A camera yoke tilts on this shaft, which runs through a small gearbox between the yoke's two legs. All distances run along the shaft from the outer face of the first leg.

- 0 to 6 mm: first leg, 8.03 mm bore, M3 set screw at 3
- 18.1 to 23.1: ball bearing, 8 mm bore
- 23.3 to 47.4: worm wheel, 8.03 mm bore, two M3 set screws at 41, opposite each other
- 47.4 to 52.4: ball bearing, 8 mm bore; its inner ring may be touched up to 10.6 mm
- 56 to 62: second leg, 8.03 mm bore, M3 set screw at 59

The legs' set screws and one of the wheel's point the same way; the wheel's other one points the opposite way. The shaft goes in by hand from the second leg's side, and must not creep along its axis. Camera and load ask 0.3 N m; a jammed motor gives 3 N m. It swings ±45° indoors. Twenty a year.

Hand assembly and a fixed position along the axis shape this part. I turn it from C45, grind the long journal to 7.99 mm, and blacken it. At that size the bearings and the worm wheel slide on without a press.

A collar, 10.6 mm across, fills the space from 52.4 to 56 mm. It bears on the second bearing's inner ring on one side and on the second leg on the other, so the shaft can't creep inward; the worm wheel's screws stop it outward. Beyond it a 7.97 mm spigot takes that leg. The whole shaft is 62 mm long and ends flush with both legs.

Three flats, 4 mm long and 0.5 mm deep, lie in one line at 3, 41 and 59 mm. A fourth of the same size lies opposite the one at 41 mm, under the worm wheel's second screw. Burrs from the screws stay below the surface there. Without the fourth flat, that screw would bite the ground journal, and its burr could lock the wheel and the second bearing on the shaft. At a single flat, 3 N m twists the steel with about 36 MPa; between the two at 41 mm it's about 45 MPa, which C45 bears easily. The set screws' grip in a jam needs a test.

CAD program (FreeCAD, mm):

```python
"""Tilt shaft."""

import FreeCAD as App
import Part
from FreeCAD import Vector

EDGE = 0.3  # lead-in chamfer
SLIP = 0.03  # goes on the bore of a slip fit, or comes off its shaft
SLIDE = 0.01  # comes off a shaft (g5), or goes on a seat, where a bearing's ring slides on by hand
AXLE_BEARING = (8, 16, 5)  # F688, and 688 on the worms
BEARING_FLANGE, END_FLOAT = 1.1, 0.2  # one bearing of a flanged pair floats
FREE_JOURNAL = AXLE_BEARING[0] - SLIDE


def stepped(*steps, edge=EDGE):
    """The (radius, z) outline of steps (diameter, z at its end) from z = 0, with a chamfer on each outer corner."""
    points, z = [], 0
    for k, (d, end) in enumerate(steps):
        rises = [(d - steps[i][0]) / 2 if 0 <= i < len(steps) else d for i in (k - 1, k + 1)]
        a, b = (max(0, min(edge, rise / 2)) for rise in rises)
        points += [(d / 2 - a, z), (d / 2, z + a)] if a else [(d / 2, z)]
        points += [(d / 2, end - b), (d / 2 - b, end)] if b else [(d / 2, end)]
        z = end
    return points


FLAT = 0.5  # depth of the flats under set screws
CASE_HALF = 23
COVER_T = 4
CASE_RIM = CASE_HALF - COVER_T
CASE_FLOOR = -9
COVER_SPIGOT = 1.5
HALL_AT = (6, 10)
WHEEL_Z = CASE_FLOOR + BEARING_FLANGE + END_FLOAT
WORM_WHEEL_L = CASE_RIM - COVER_SPIGOT - BEARING_FLANGE - WHEEL_Z
COLLAR_Z = WHEEL_Z + WORM_WHEEL_L + AXLE_BEARING[2]  # the cover's bearing lies between the wheel and the shaft's collar
YOKE_W = 62
YOKE_T = 6
TILT_SHAFT_FLATS, TILT_FLAT_L = (YOKE_T / 2, YOKE_W / 2 + HALL_AT[1], YOKE_W - YOKE_T / 2), 4


def half_section(outside):
    """The face that is revolved about z."""
    points = outside + [(0, outside[-1][1]), (0, outside[0][1])]
    return Part.Face(Part.makePolygon([Vector(r, 0, z) for r, z in points + points[:1]]))


def flats(diameter, heights, length):
    """Cutters of the flats for set screws, on the +x side of a shaft."""
    return [
        Part.makeBox(2 * FLAT, diameter, length, Vector(diameter / 2 - FLAT, -diameter / 2, z - length / 2))
        for z in heights
    ]


TILT_SHAFT_OUTSIDE = stepped((FREE_JOURNAL, YOKE_W / 2 + COLLAR_Z), (10.6, YOKE_W - YOKE_T), (AXLE_BEARING[0] - SLIP, YOKE_W))

part = half_section(TILT_SHAFT_OUTSIDE).revolve(Vector(0, 0, 0), Vector(0, 0, 1), 360)
part = part.cut(flats(AXLE_BEARING[0], TILT_SHAFT_FLATS, TILT_FLAT_L))
# on the -x side, under the worm wheel's second set screw
part = part.cut(
    Part.makeBox(
        2 * FLAT,
        AXLE_BEARING[0],
        TILT_FLAT_L,
        Vector(-AXLE_BEARING[0] / 2 - FLAT, -AXLE_BEARING[0] / 2, TILT_SHAFT_FLATS[1] - TILT_FLAT_L / 2),
    )
)

result = part
Part.show(result)
```
